- 30,000 a year, for the fast end of a small servo's gear train: 3,070 rpm, 0.034 N m at stall.
- Measured from this gear's axis and the servo's base; mm. Teeth are 20 degree involute.
- Turns on a fixed 1.5 pin, between a bush face at z 20.1 and another gear at z 22.4.
- The motor pinion has 10 teeth, module 0.2, shift +0.4, at 7.2 centres, z 19.8 to 21.1. The motor may stand 0.05 closer than drawn.
- It drives a 58-tooth wheel, module 0.2, shift −0.4, on the same side at 7.2 centres, z 21.1 to 22.2.
- A fixed boss has a flat 6.5 from the axis, on the side away from the motor.
- Runs in grease.

The driven wheel passes over this one on the same side, so the larger set of teeth must stay below z 21.1. That makes it a disc only 0.8 mm thick, with 62 teeth and a 0.2 mm gap above. The load allows it: 0.034 N m at 6.2 mm is 5.5 N.

The 14-tooth pinion stands directly on the disc, where a hob would have no room to run out. I therefore mould both in one from 16MnCr5 powder, then sinter and case-harden them.

A motor sitting 0.05 mm too close would jam normal teeth. The disc's teeth are thinned by 0.06 mm and their roots are deepened to 1.35 modules, so the mesh stays free. This far from the output, the extra play is divided by the later meshes.

The tips measure 12.6 mm and clear the boss by 0.2 mm. The 1.53 mm bore runs on the pin.

The part in build123d (millimetres):

```python
"""First gear."""

import math
from collections import namedtuple
from build123d import *

LEAD_IN = 0.3
PRESSURE_ANGLE, ADDENDUM, DEDENDUM, ROOT_ROUND, BACKLASH, TOOTH_LEAD = 20, 0.9, 1.15, 0.35, 0.01, 0.15
MOTOR_DEDENDUM, MOTOR_BACKLASH = 1.35, 0.06  # the first mesh runs free wherever the motor stands in its seat
Gear = namedtuple("Gear", "module teeth shift z0 z1 dedendum backlash", defaults=(DEDENDUM, BACKLASH))  # z0 and z1 are the heights of the faces
WHEEL_1 = Gear(0.2, 62, -0.4, 20.1, 20.9, MOTOR_DEDENDUM, MOTOR_BACKLASH)
PINION_1 = Gear(0.2, 14, 0.4, 20.9, 22.4)
PIN_D = 1.5
GEAR_BORE = PIN_D + 0.03


def turned(points, x=0.0, y=0.0):
    """A solid of revolution about an upright axis, from its (diameter, z) corners."""
    with BuildPart() as p:
        with BuildSketch(Plane.XZ):
            Polygon(*[(d / 2, z) for d, z in points], align=None)
        revolve(axis=Axis.Z)
    return Pos(x, y) * p.part


def seat(d, mouth, floor, x=0.0, y=0.0, lead=LEAD_IN, taper=0.0):
    """The room of a round seat or bore with a lead-in at its mouth."""
    way = math.copysign(lead, floor - mouth)
    end = d - 2 * abs(floor - mouth) * math.tan(math.radians(taper))
    return turned([(0, mouth), (d + 2 * lead, mouth), (d, mouth + way), (end, floor), (0, floor)], x, y)


def tip_d(gear):
    return gear.module * (gear.teeth + 2 * (ADDENDUM + gear.shift))


def root_d(gear):
    return gear.module * (gear.teeth - 2 * (gear.dedendum - gear.shift))


def half_tooth(gear, r):
    """Half the angle, in radians, that an involute tooth takes at radius r."""
    a = math.radians(PRESSURE_ANGLE)
    base = gear.module * gear.teeth / 2 * math.cos(a)
    b = math.acos(min(base / r, 1))
    thick = gear.module * (math.pi / 2 + 2 * gear.shift * math.tan(a)) - gear.backlash
    return thick / (gear.module * gear.teeth) + math.tan(a) - a - math.tan(b) + b


def polar(r, a):
    return r * math.cos(a), r * math.sin(a)


def tooth_plan(gear):
    """An involute spur gear with rounded roots and one tooth on +X, on its lower face."""
    root, tip, pitch, m = root_d(gear) / 2, tip_d(gear) / 2, 2 * math.pi / gear.teeth, gear.module
    foot = root + ROOT_ROUND * m
    flank = [(r, half_tooth(gear, r)) for r in (foot + (tip - foot) * f for f in (0, 0.15, 0.35, 0.65, 1))]
    blend, floor = (root + ROOT_ROUND * m / 4, flank[0][1] + ROOT_ROUND * m / 3 / root), (root, flank[0][1] + ROOT_ROUND * m * 0.85 / root)
    edges = []
    for k in range(gear.teeth):
        for side in (-1, 1):
            place = [polar(r, k * pitch + side * a) for r, a in (floor, blend, *flank)]
            edges += [Edge.make_three_point_arc(*place[:3]), Edge.make_spline(place[2:])]
        for r, a, middle in ((tip, flank[-1][1], k * pitch), (root, pitch / 2 - floor[1], (k + 0.5) * pitch)):
            edges.append(Edge.make_three_point_arc(*(polar(r, middle + side * a) for side in (-1, 0, 1))))
    with BuildSketch(Plane.XY.offset(gear.z0)) as plan:
        add(Face(Wire(edges)))
    return plan.sketch


def teeth(gear, lead=0):
    """A gear's toothed body. lead: 1 or -1 chamfers the upper or the lower end, which slides into mesh."""
    with BuildPart() as p:
        extrude(tooth_plan(gear), gear.z1 - gear.z0, dir=(0, 0, 1))
        if lead:
            end, inner, outer = gear.z1 if lead > 0 else gear.z0, tip_d(gear) - 2 * TOOTH_LEAD, tip_d(gear) + 2 * TOOTH_LEAD
            add(turned([(inner, end), (outer, end), (outer, end - lead * 2 * TOOTH_LEAD)]), mode=Mode.SUBTRACT)
    return p.part


bore = GEAR_BORE

with BuildPart() as p:
    add(teeth(WHEEL_1))
    add(teeth(PINION_1, 1))
    add(seat(bore, PINION_1.z1, WHEEL_1.z0), mode=Mode.SUBTRACT)

result = p.part
```
